- Turns a robot vacuum's wheel axle from an upright shaft, inside a turret that swivels on that shaft.
- Datum: the point where shaft and axle cross at right angles; z up.
- Mate: straight bevel gear on the axle, 12 teeth, module 0.6, 20 degrees. The axle must turn 1.5 times as fast as this gear.
- Shaft: 3 mm steel, knurled, coming down to z = 2.8.
- Turret hub: a flat face 6.6 across at z = 5.8. It takes this gear's thrust, and the turret hangs on the gear when the robot is lifted.
- Axle: 3.5 mm across where it passes below. If the shaft sinks, the teeth must not bottom.
- Room inside the turret: 13.2 mm across.
- 24 mN m at 136 rpm; greased, but open to some dust.
- One per robot, 200,000 robots a year.

The speed ratio and the 12-tooth mate fix 18 teeth. In acetal they run against the mate and the turret's hub with a little grease, and a mould makes bevel teeth as cheaply as straight ones. At a mean pitch radius of about 4.4 mm, 24 mN m puts 5.5 N on the teeth.

The outside is cut off at 11.5 mm, which clears the turret's walls. A 0.85 mm disc backs the teeth and joins their thick ends.

Behind the disc, a 6 mm hub ends at z = 5.75. That leaves 0.05 mm to the turret's face, so the thrust cannot push the teeth apart.

The 2.95 mm bore is blind, with its floor at 2.8. The gear is pressed on until it meets the shaft's end, which sets how far the turret can drop when the robot is lifted. The mesh is set by the turret's face, against which the thrust holds the hub. Below that floor a short nose reaches down to z = 1.85, just 0.1 mm above the axle. If the shaft sinks, the nose lands on the axle before the teeth bottom: with both gears' apexes on the datum, the mate's tips at their inner ends lie 0.14 mm below this gear's roots. With 0.15 mm under the nose, it would come about 0.01 mm too late.

The model, in CadQuery:

```python
"""Turret bevel gear."""

import math
import cadquery as cq

LEAD = 0.2  # lead-in chamfer
PRESS = 0.05
MODULE, PRESSURE_ANGLE = 0.5, 20
TURRET_BEVEL_T = 18
AXLE_BEVEL_T = 12
BEVEL_MODULE, BEVEL_THINNING = 0.6, 0.1
TURRET_SHAFT_D = 3
AXLE_BARREL_D = 3.5
THRUST_GAP = 0.05
NOSE_GAP = 0.1  # to the axle's barrel; the teeth would bottom after 0.14
WHEEL_D = 20
AXLE_Z = WHEEL_D / 2
TURRET_HUB_Z = 15.8
TURRET_BEVEL_H = (2.3, 4.45, 5.3)
TURRET_SHAFT_Z = 12.8


def polar(r, degrees):
    return (r * math.cos(math.radians(degrees)), r * math.sin(math.radians(degrees)))


def centres(*teeth):
    return MODULE * sum(teeth) / 2


def spun(profile):
    """An (r, z) profile revolved about the upright axis."""
    return cq.Workplane("XZ").polyline(profile).close().revolve(360, (0, 0), (0, 1))


def half_tooth(teeth, r, thinning):
    """Half the angle, in radians, that an involute tooth spans at radius r."""
    alpha, pitch_r = math.radians(PRESSURE_ANGLE), centres(teeth)
    here = math.acos(min(1, pitch_r * math.cos(alpha) / r))
    thickness = MODULE * math.pi / 2 - thinning
    return thickness / (2 * pitch_r) + math.tan(alpha) - alpha - math.tan(here) + here


def flank(teeth, thinning):
    """(radius, half angle) of a tooth at its root, the foot of the involute, half way up and its tip."""
    root, tip = (centres(teeth) + MODULE * depth for depth in (-1.25, 1))
    foot = max(root + 0.1, centres(teeth) * math.cos(math.radians(PRESSURE_ANGLE)))
    return [(r, half_tooth(teeth, r, thinning)) for r in (root, foot, (foot + tip) / 2, tip)]


def toothed(teeth, side, z):
    """A gear's outline from one flank, at height z; the first tooth lies on +x."""
    root_r, root_half = side[0][0], math.degrees(side[0][1])
    wire = cq.Workplane("XY", origin=(0, 0, z)).moveTo(*polar(root_r, -root_half))
    for i in range(teeth):
        turn = 360 / teeth * i
        up, down = ([polar(r, turn + way * math.degrees(half)) for r, half in side] for way in (-1, 1))
        wire = (
            wire.lineTo(*up[1])
            .threePointArc(up[2], up[3])
            .lineTo(*down[3])
            .threePointArc(down[2], down[1])
            .lineTo(*down[0])
            .lineTo(*polar(root_r, turn + 360 / teeth - root_half))
        )
    return wire.close().val()


def bevel_gear(teeth, mate, heights, hub_d, hub_back):
    """A straight bevel gear on a backing disc, with its apex at the origin, before its bore; the hub's back takes the thrust."""
    front, back, disc = heights
    cone = math.atan2(teeth, mate)
    virtual = teeth / math.cos(cone)
    tooth = flank(virtual, BEVEL_THINNING * MODULE / BEVEL_MODULE)
    side = [
        (r * math.cos(cone) * back / (centres(mate) - (r - centres(virtual)) * math.sin(cone)), half / math.cos(cone))
        for r, half in tooth
    ]
    tip_r = BEVEL_MODULE * (teeth / 2 + math.cos(cone))
    outlines = [toothed(teeth, [(r * z / back, half) for r, half in side], z) for z in (front, back)]
    return (
        cq.Workplane(obj=cq.Solid.makeLoft(outlines, True))
        .intersect(cq.Workplane("XY").circle(tip_r).extrude(disc))
        .union(cq.Workplane("XY", origin=(0, 0, back)).circle(tip_r).extrude(disc - back))
        .union(cq.Workplane("XY", origin=(0, 0, disc)).circle(hub_d / 2).extrude(hub_back - disc))
    )


def make_turret_bevel():
    """It is pressed on until the shaft meets the floor of its bore. If the shaft sinks, its nose stops on the axle's barrel before its teeth can bottom."""
    back = TURRET_HUB_Z - THRUST_GAP - AXLE_Z
    front, nose = TURRET_BEVEL_H[0], AXLE_BARREL_D / 2 + NOSE_GAP
    nose_r = 4.2 / 2
    r, floor = (TURRET_SHAFT_D - PRESS) / 2, TURRET_SHAFT_Z - AXLE_Z
    return (
        bevel_gear(TURRET_BEVEL_T, AXLE_BEVEL_T, TURRET_BEVEL_H, 6, back)
        .union(spun([(0, nose), (nose_r - (front - nose), nose), (nose_r, front), (0, front)]))
        .cut(spun([(0, back), (r + LEAD, back), (r, back - LEAD), (r, floor), (0, floor)]))
    )


result = make_turret_bevel()
```
